A folded steel angle holds a rubber buffer that ends the travel of a sliding fork. The angle alone is too weak, so it needs a stiffener in its inner corner.

Datum: the outer corner of the angle, x along the foot, z up.
- Angle: 6 mm mild steel, 54 mm wide, foot 66 mm long, leg 122 mm high, inside bend radius 8 mm.
- Buffer: 3.3 kN along +x, at z = 90 mm, mid-width. Its M6 stud sticks out 4 mm behind the leg.
- Two M8 cap screws go through the foot at x = 30 mm, 17 mm either side of the middle, heads 13 mm across.
- Two 8.5 mm holes pierce the leg at z = 62 mm, 16 mm either side of the middle; nuts about 15 mm across the corners sit there.
- Indoors; the angle gets painted. 320 a year.

Without a stiffener the leg would bend at the top of its radius with 3,300 × 76 = 251,000 N mm on 324 mm³. That is 774 MPa, and mild steel would fold.

The push is towards the foot, so a triangular web behind the leg works in compression. I laser cut it from 6 mm S235, the same thickness as the angle. It runs the full length of the foot and up to z = 82 mm, which leaves 5 mm under the buffer's stud. Worked together with the leg, it brings the stress down to about 110 MPa, near the web's upper end.

At 6 mm thick on the centre line, it clears the screw heads by 7.5 mm and the nuts by about 5 mm. The inner corner is cut off at 10 mm so that it does not ride on the bend. Both thin tips end in a blunt 6 mm edge, which gives the weld something to hold.

CAD program (OpenSCAD, mm):

```openscad
// Stop rib, drawn flat: x and the origin are the brief's, y is the brief's z (up), and z is the thickness, with the angle's mid-width at z = 3.

$fn = 96;

BASE_H = 220;
DECK_PAD_T = 8;
DECK_T = 20;
DECK_Z = BASE_H + DECK_PAD_T;
DECK_TOP = DECK_Z + DECK_T;
BED_DEEP = 4;
RAIL_Z = DECK_TOP - BED_DEEP;
RUNNER_H = 90;
RUNNER_TOP = RAIL_Z + RUNNER_H;
STOP_T = 6;
STOP_FOOT = 66;
STOP_R = 8;
BUFFER_Z = RUNNER_TOP + 4;

heel = STOP_T + STOP_R + 2;
top = BUFFER_Z - DECK_TOP - 8;

module rib() {
    linear_extrude(height = STOP_T)
        polygon([
            [heel, STOP_T],
            [STOP_FOOT, STOP_T],
            [STOP_FOOT, 2 * STOP_T],
            [2 * STOP_T, top],
            [STOP_T, top],
            [STOP_T, heel]
        ]);
}

rib();
```
